This body binds the coils of an ironless linear motor to their aluminium spine and insulates them at 72 V. Heights are from the spine's underside, in mm.

- Spine: 500 x 22 x 22. Below, a groove 8.5 wide and 11 deep, lined 0.5 on each side; above, one 16.3 wide from z 17.2 up. Six 6 mm holes join them, 76 apart.
- Twelve coils, 36 x 84 x 7.5, at a pitch of 38, from z -75 to 9. Each has an eye 8 x 56, which stays empty under the film. Its two 0.8 mm leads rise to the board through sleeves, which fill 2.5 mm holes in the spine.
- Phase board 494 x 16 x 0.8 at z 19.2; the motor's lead leaves it at one end.
- Three thermistors in series, 2 high, on the crowns of the three coils nearest that end; their two leads rise to the board through a 4 mm hole in the spine.
- The coils run in a magnet gap 9 wide with its floor at z -81. A 0.1 film covers both faces afterwards.
- Thrust: 735 N lengthwise; coils reach 110 °C.
- Heat must flow from coils to spine.
- 50 a year.

The body has to fill every space between coils, board and spine, which no machined part can do. So it is cast in place: epoxy filled with alumina, for heat flow, poured under vacuum so that no bubble weakens the insulation. Fifty a year justify a simple mould, not an injection tool. Twelve cores in it keep the resin out of the coils' eyes.

The blade is exactly as thick as the coils, 7.5 mm. With its film it leaves 0.65 mm to the magnets on each side; resin over the windings would use that up. Below the coils a rim 3 mm high closes the blade and keeps nearly 3 mm off the gap's floor. At each end it covers the last coil by 3 mm.

The spine's grooves are straight, so thrust could slide the resin along them. The resin therefore also fills the six holes; if these carried everything, the shear would be 735/170 = 4.3 MPa. In the upper groove it stops 2 mm short at the lead's end.

The part in CadQuery (millimetres):

```python
"""X forcer. The resin stops short of the end at which the lead leaves its board."""

import cadquery as cq


def row(count, pitch, middle=0):
    return [middle + (k - (count - 1) / 2) * pitch for k in range(count)]


X_MOTOR = dict(pole=28.5, coils=12, coil=(36, 7.5, 84), eye=8, head=(500, 22, 22), wire=0.8, board=19.2)
COIL_TOP = 9
BLADE_RIM, BOARD_RIM, BOARD_PLAY, LEAD_DAM = 3, 3, 0.15, 2  # resin under the coils; the spine's wall beside their board
CROWN_SEAT = 11
UNDER_BOARD = 2
RESIN_KEY = 6
PHASE_BOARD_T = 0.8
COIL_LEADS = (-5, 5)
THERMISTOR_T = 2
THERMISTOR_WIRE = 0.65

ON_BASE = (True, True, False)

pole, coils, board = X_MOTOR["pole"], X_MOTOR["coils"], X_MOTOR["board"]
coil_w, coil_t, coil_h = X_MOTOR["coil"]
length, head_w, head_h = X_MOTOR["head"]

coil_xs = row(coils, pole * 4 / 3)
coil_middles = [(x, 0, COIL_TOP - coil_h / 2) for x in coil_xs]
coil_leads = [(x + lead, 0) for x in coil_xs for lead in COIL_LEADS]
thermistor_x = coil_leads[0][0] - 5


def thermistor_body():
    """Three sensors in series on the crowns of the first three coils, one of each phase; foam on their backs keeps the cool spine off them. Two leads rise to the phase board."""
    crown, t, x = X_MOTOR["eye"] - 4, THERMISTOR_T, thermistor_x
    z = COIL_TOP + t / 2
    sensors = [(c, 0, z) for c in coil_xs[:3]]
    body = cq.Workplane("XY").pushPoints(sensors).box(crown, coil_t, t)
    body = body.union(cq.Workplane("XY", origin=(x, 0, z)).box(t, coil_t, t))
    wire = cq.Workplane("XY", origin=(x, coil_t / 2 - THERMISTOR_WIRE, CROWN_SEAT - THERMISTOR_WIRE)).box(
        sensors[-1][0] - x, THERMISTOR_WIRE, THERMISTOR_WIRE, centered=False
    )
    leads = (
        cq.Workplane("XY", origin=(0, 0, z))
        .pushPoints([(x, -1.2), (x, 1.2)])
        .circle(THERMISTOR_WIRE / 2)
        .extrude(board + PHASE_BOARD_T - z)
    )
    return body.union(wire).union(leads)


def forcer_body():
    """The alumina-filled resin round the coils: it fills the spine, and forms the blade that runs between the magnets."""
    # The grooves, and the holes between them in which the resin keys against the thrust
    crowns = cq.Workplane("XY").box(length, coil_t, CROWN_SEAT, centered=ON_BASE)
    groove = cq.Workplane("XY", origin=(0, 0, board - UNDER_BOARD)).box(
        length, groove_w, head_h - board + UNDER_BOARD, centered=ON_BASE
    )
    keys = (
        cq.Workplane("XY")
        .pushPoints([(x, 0) for x in row(coils // 2, pole * 8 / 3)])
        .circle(RESIN_KEY / 2)
        .extrude(head_h)
    )

    half, low = coils * pole * 2 / 3 + 2, COIL_TOP - coil_h - BLADE_RIM
    blade = cq.Workplane("XY", origin=(0, 0, low)).box(2 * half, coil_t, -low, centered=ON_BASE)
    body = crowns.union(groove).union(keys).union(blade)

    coil = (
        cq.Workplane("XY")
        .box(coil_w, coil_t, coil_h)
        .edges("|Y")
        .fillet((coil_w - X_MOTOR["eye"]) / 2 + 2)
        .val()
    )
    body = body.cut(cq.Workplane("XY").pushPoints(coil_middles).eachpoint(lambda loc: coil.moved(loc)))

    # The resin flows round the ends of the phase board
    phase_board = cq.Workplane("XY", origin=(0, 0, board)).box(
        length - 2 * BOARD_RIM, groove_w, PHASE_BOARD_T, centered=ON_BASE
    )
    leads = cq.Workplane("XY").pushPoints(coil_leads).circle(X_MOTOR["wire"] / 2).extrude(board)
    return body.cut(phase_board).cut(thermistor_body()).cut(leads)


groove_w = head_w - 2 * BOARD_RIM + 2 * BOARD_PLAY
start = -length / 2
dam = cq.Workplane("XY", origin=(start, 0, board - UNDER_BOARD)).box(
    LEAD_DAM, groove_w, head_h - board + UNDER_BOARD, centered=(False, True, False)
)

result = forcer_body().cut(dam)
```
